Please design the plate that carries the motor on our flying wing's pylon. Take x to the left, y aft from the nose and z up from the keels' soles.

The motor's foot sits on its rear face at y = 177, axis at x = 0, z = 193. Four M3 threads, 5 mm deep, lie at (5.66, −5.66), (−5.66, 5.66), (6.72, 6.72) and (−6.72, −6.72) from the axis. We use M3 × 8 screws with 0.5 mm washers, from the front. The 3.17 mm shaft stands 1 mm out of the foot; its 5.4 mm circlip lies 0.35 mm inside.

Side plates, 3 mm thick, are 44 mm apart; their outsides stay unbroken. The box's floor has its top at z = 174, and its roof meets the front face from z = 205 to 208. Loads: 12 N forward in a crash, 0.12 N m of torque. Annual need: 20.

The motor pushes on the middle of a plate held at its edges. I choose 4 mm plywood, routed. With a washer that leaves 8 − 4.5 = 3.5 mm of screw in the motor's thread, more than one diameter and short of the bottom.

The plate is 44 mm wide and 34 mm high, from the floor to the roof's top. A 7 mm hole on the axis frees the shaft's end and keeps the wood clear of the circlip. Across that hole 27 mm of wood remains. 12 N in the middle of 44 mm makes 132 N mm, and on a modulus of 72 mm³ that is 2 MPa.

The screw holes are 3.4 mm. A 14 mm tab on each side passes thrust and torque to the side plates. It goes only 1.2 mm deep, so its pocket need not break through.

The model, in build123d:

```python
"""Firewall. The motor's face is z = 0; x runs to the left, y up from the floor's top and z forward."""

from math import cos, radians, sin
from build123d import *

TAB_PLAY = 0.3
ROOT_X = 25
PLY = 3
FIREWALL_T = 4
BAY = ROOT_X - PLY  # half the width between the plates
CUTTER_D, MORTISE = 2, 1.5  # corners are relieved for this cutter; the pylon's mortises are blind
FLOOR_Z = 171
BOX_TOP = 208
MOTOR_Z = 193
BOX_TAB = 14
MOTOR_HOLES = [(r * cos(radians(a)), r * sin(radians(a))) for r, a in ((8, 45), (9.5, 135), (8, 225), (9.5, 315))]
FIREWALL_H = BOX_TOP - FLOOR_Z - PLY


def tabbed(height, tabs, tab, reach):
    """A plate as wide as the bay, from y = 0 up, with tabs at these heights on both edges."""
    with BuildSketch() as plate:
        Rectangle(2 * BAY, height, align=(Align.CENTER, Align.MIN))
        with Locations([(0, y) for y in tabs]):
            with GridLocations(2 * BAY - 0.2 * CUTTER_D, tab + 1.1 * CUTTER_D, 2, 2):
                Circle(0.55 * CUTTER_D, mode=Mode.SUBTRACT)
                with Locations((0, 0)):
                    Rectangle(0.2 * CUTTER_D, 1.1 * CUTTER_D, mode=Mode.SUBTRACT)
            Rectangle(2 * (BAY + reach - TAB_PLAY), tab)
    return plate.sketch


blank = tabbed(FIREWALL_H, [FIREWALL_H / 2], BOX_TAB, MORTISE)
with BuildPart() as firewall:
    with BuildSketch():
        add(blank)
        with Locations((0, MOTOR_Z - FLOOR_Z - PLY)):
            Circle(3.5, mode=Mode.SUBTRACT)  # clears the shaft's circlip
            with Locations([(x, -y) for x, y in MOTOR_HOLES]):
                Circle(3.4 / 2, mode=Mode.SUBTRACT)
    extrude(amount=FIREWALL_T)

result = firewall.part
```
